Behind the front window of an indoor robot sits a small camera. We need a surround that fills the window round the lens and hides the inside.

Take the camera's axis and the mounting sheet's front face as datum.
- Sheet: 2 mm aluminium, with two 3.4 mm holes on the level centre line, 24 mm each side of the axis. Screws come from behind.
- Camera: body 36 × 36 mm, 14 mm deep, on the sheet. Its lens barrel is 26 mm across and ends 22 mm from the sheet.
- Body wall: inner face 23 mm from the sheet, with a window 48 wide and 52 high on the axis.

The part carries only itself, must not touch the camera, and must let the camera be refitted. 200 a year.

At 200 a year a mould would cost far more than the parts, so it is printed in PA12 powder and dyed. Printing also allows thick screw walls beside thin ones.

The outside is 58 × 58 mm, which overlaps the window by 5 mm at each side and 3 mm above and below, so no gap shows. It is 22 mm deep: its face is flush with the lens and stays 1 mm clear of the wall.

A pocket from behind, 38 wide, 52 high and 18 deep, clears the camera by 1 mm at the sides and leaves a 4 mm face. The lens hole is 27 mm, half a millimetre clear all round, and flares from 30 to 38 mm over the last 2 mm.

The side walls are 10 mm thick because the screws go into them. Their 2.3 mm holes, 11 mm deep, take 2.9 mm tapping screws, with nearly 4 mm of nylon round each.

The model, in CadQuery:

```python
"""Camera bezel."""

import cadquery as cq

BEZEL_SCREW_X = 24
CAMERA = 36
LENS_D = 26
BEZEL = 58
BEZEL_DEPTH = 22

pocket = (
    cq.Workplane("XY")
    .box(CAMERA + 2, BEZEL - 6, BEZEL_DEPTH - 4, centered=(True, True, False))
    .edges("|Z")
    .fillet(1)
)
flare = cq.Workplane(
    obj=cq.Solid.makeCone(
        LENS_D / 2 + 2, LENS_D / 2 + 6, 2, pnt=cq.Vector(0, 0, BEZEL_DEPTH - 2)
    )
)

bezel = (
    cq.Workplane("XY")
    .box(BEZEL, BEZEL, BEZEL_DEPTH, centered=(True, True, False))
    .edges("|Z")
    .fillet(3)
    .cut(pocket)
    .faces(">Z")
    .workplane(origin=(0, 0, BEZEL_DEPTH))
    .hole(LENS_D + 1)
    .cut(flare)
    .faces("<Z")
    .workplane(origin=(0, 0, 0))
    .pushPoints([(BEZEL_SCREW_X, 0), (-BEZEL_SCREW_X, 0)])
    .hole(2.3, 11)
)

result = bezel
```
